This is the top rail of one side wall in a welded steel enclosure. It joins two 50 mm square posts that stand 1,540 mm apart, face to face, and its top is level with theirs.

Measure from the rail's middle, positive toward the front of the enclosure. On the inner face a 3 mm plastic window is held by M5 screws at −700, 0 and 700, at mid-height. On the outer face an electrical cabinet hangs from two M6 screws at −50 and 360, also at mid-height. The cabinet weighs about 35 kg with its contents. Both sets of screws are fitted after painting, and nobody can reach behind the faces. One per enclosure, 60 a year.

A tube 50 mm square sits flush with both posts and gives the window and the cabinet a flat face each. I saw it from S235 with a 3 mm wall, 1,540 long with square ends, and it is welded between the posts.

If the whole 350 N hung at mid-span on free ends, the moment would be 350 × 1.54 / 4 = 135 N m, about 17 MPa, with under 1 mm of sag. The wall is too thin to tap well for M5 and M6, and a nut cannot be held inside. So the holes are made for blind rivet nuts: three of 7 mm on the inner face and two of 9 mm on the outer. Each has a shallow countersink, so the nut's head lies flush and the window and the cabinet's feet sit flat.

The part in build123d (millimetres):

```python
"""Cabinet head."""

import math
from collections import namedtuple
from functools import cache
from build123d import *

POST = 50
SIDE_POST = 1615
CABINET_Y = 665
PITCH = {3: 0.5, 4: 0.7, 5: 0.8, 6: 1, 8: 1.25, 10: 1.5, 12: 1.75, 14: 1, 16: 2, 20: 1.5, 50: 1.5}  # ISO metric; M14, M20 and M50 are fine
CLEAR = {3: 3.4, 4: 4.5, 5: 5.5, 6: 6.6, 8: 9, 10: 11, 12: 13.5, 16: 17.5}  # ISO 273
RIVET_NUT = {5: (7, 9, 11, 5.5), 6: (9, 11, 13, 6.5)}  # for the tubes' thin walls: hole, countersunk head, length as set, and of its thread
UP = {"+X": (1, 0, 0), "-X": (-1, 0, 0), "+Y": (0, 1, 0), "-Y": (0, -1, 0), "+Z": (0, 0, 1), "-Z": (0, 0, -1)}
ORIGIN = (0, 0, 0)


def tan(angle):
    return math.tan(math.radians(angle))


def facing(at, up):
    """The plane through a point that looks toward "+X", "-Z" and so on."""
    return Plane(at, (0, 1, 0) if up[1] == "X" else (1, 0, 0), UP[up])


def both(size):
    return (-size / 2, size / 2)


def outline(corners, plane=Plane.XY):
    """A sketch through corners (x, y) or (x, y, radius); a single number is a circle's diameter."""
    with BuildSketch(plane) as sketch:
        if isinstance(corners, (int, float)):
            Circle(corners / 2)
        else:
            Polygon(*[c[:2] for c in corners], align=None)
            for x, y, r in [c for c in corners if len(c) > 2 and c[2]]:
                fillet(sketch.vertices().sort_by_distance((x, y, 0))[0], r)
    return sketch.sketch


def block(x, y, z, r=0, edge=0):
    """A block between (from, to) on each axis, with upright corners of radius r and a rounded top edge."""
    with BuildPart() as part:
        corners = [(x[0], y[0], r), (x[1], y[0], r), (x[1], y[1], r), (x[0], y[1], r)]
        extrude(outline(corners, Plane.XY.offset(z[0])), z[1] - z[0], dir=(0, 0, 1))
        if edge:
            fillet(part.edges().group_by(Axis.Z)[-1], edge)
    return part.part


def rod(at, up, d, length):
    return Solid.make_cylinder(d / 2, length, facing(at, up))


def spun(profile, axis="Z"):
    """A body of revolution through (diameter, place along the axis), with a radius as a third size."""
    plane = Plane.XZ if axis == "Z" else Plane(ORIGIN, (0, 1, 0), (0, 0, -1))
    with BuildPart() as part:
        revolve(outline([(p[0] / 2, *p[1:]) for p in profile], plane), Axis.Z if axis == "Z" else Axis.X)
    return part.part


Cut = namedtuple("Cut", "kind at up size depth cored", defaults=[0])
LEAD_IN = 0.5


def cutter(cut):
    """What a feature takes away, with its mouth on z = 0."""
    d, deep = cut.size, cut.depth
    if cut.kind == "face" and cut.cored:
        return spun([(cut.cored, 0), (d, 0), (d, deep + 2), (cut.cored, deep + 2)])
    if cut.kind == "face":
        return block(both(d[0]), both(d[1]), (0, deep + 2))
    if cut.kind == "slot":
        return block(both(d[0]), both(d[1]), (-deep, 0), min(d) / 2 - 0.01)
    if isinstance(d, tuple):
        return block(both(d[0]), both(d[1]), (-deep, 0), d[2])
    if cut.kind == "spot":
        return spun([(0, 1), (d, 1), (d, -deep), (0, -deep - d / 2 / tan(70))])
    if cut.kind == "pin hole":
        core = round(d - 0.2, 1)
        return spun([(0, 0), (d, 0), (d, -deep), (core, -deep), (core, -deep - 1), (0, -deep - 1 - core / 2 / tan(70))])
    if cut.kind == "seat":
        return spun([(0, 0), (d + 2 * LEAD_IN, 0), (d, -LEAD_IN), (d, -deep), (0, -deep)])
    if cut.kind == "tap":
        core, drilled = d - PITCH[d], deep + 3 * PITCH[d]
        return spun([(0, 0), (d, 0), (d, -deep), (core, -deep), (core, -drilled), (0, -drilled - core / 2 / tan(70))])
    if cut.kind == "countersink":
        return spun([(0, 0), (2.24 * d + 0.3, 0), (CLEAR[d], -(2.24 * d + 0.3 - CLEAR[d]) / 2), (CLEAR[d], -deep), (0, -deep)])
    if cut.kind == "rivet nut":
        hole, head = RIVET_NUT[d][:2]
        return spun([(0, 0), (head, 0), (hole, (hole - head) / 2), (hole, -deep), (0, -deep)])
    return rod(ORIGIN, "-Z", d, deep)


def machine(cuts):
    """Cuts the features into the part that is being built."""
    for cut in cuts:
        tool = cutter(cut)
        add([facing(at, cut.up).location * tool for at in cut.at], mode=Mode.SUBTRACT)


Tube = namedtuple("Tube", "w h wall length axis mitres cuts", defaults=["X", (0, 0), ()])


def tube(size):
    with BuildPart() as part:
        with BuildSketch(Plane.YZ if size.axis == "X" else Plane.XY):
            RectangleRounded(size.w, size.h, 1.5 * size.wall)
            RectangleRounded(size.w - 2 * size.wall, size.h - 2 * size.wall, 0.5 * size.wall, mode=Mode.SUBTRACT)
        extrude(amount=size.length / 2 + size.w * any(size.mitres), both=True)
        if any(size.mitres):
            for end, mitre in zip((-1, 1), size.mitres):
                split(bisect_by=Plane((end * size.length / 2, 0, 0), z_dir=(end, -end * tan(mitre), 0)), keep=Keep.BOTTOM)
        machine(size.cuts)
    return part.part


def rail(length, pane=(), hood=(), cuts=(), high=POST):
    """A wall rail with +y inward: rivet nuts for a window on its inner face, and for the hood on top."""
    nuts = [Cut("rivet nut", [(x, POST / 2, 0) for x in pane], "+Y", 5, 3), Cut("rivet nut", [(x, 0, POST / 2) for x in hood], "+Z", 5, 3)]
    return Tube(POST, high, 3, length, cuts=[cut for cut in nuts if cut.at] + list(cuts))


LONG_SPAN = SIDE_POST - 1.5 * POST
LONG_Y = POST + LONG_SPAN / 2
LONG_HOLES = (-700, 0, 700)
CABINET_FEET = both(410)
CABINET_HEAD = rail(LONG_SPAN, LONG_HOLES, cuts=[Cut("rivet nut", [(LONG_Y - CABINET_Y + x, -POST / 2, 0) for x in CABINET_FEET], "-Y", 6, 3)])


@cache
def make_cabinet_head():
    return tube(CABINET_HEAD)


result = make_cabinet_head()
```
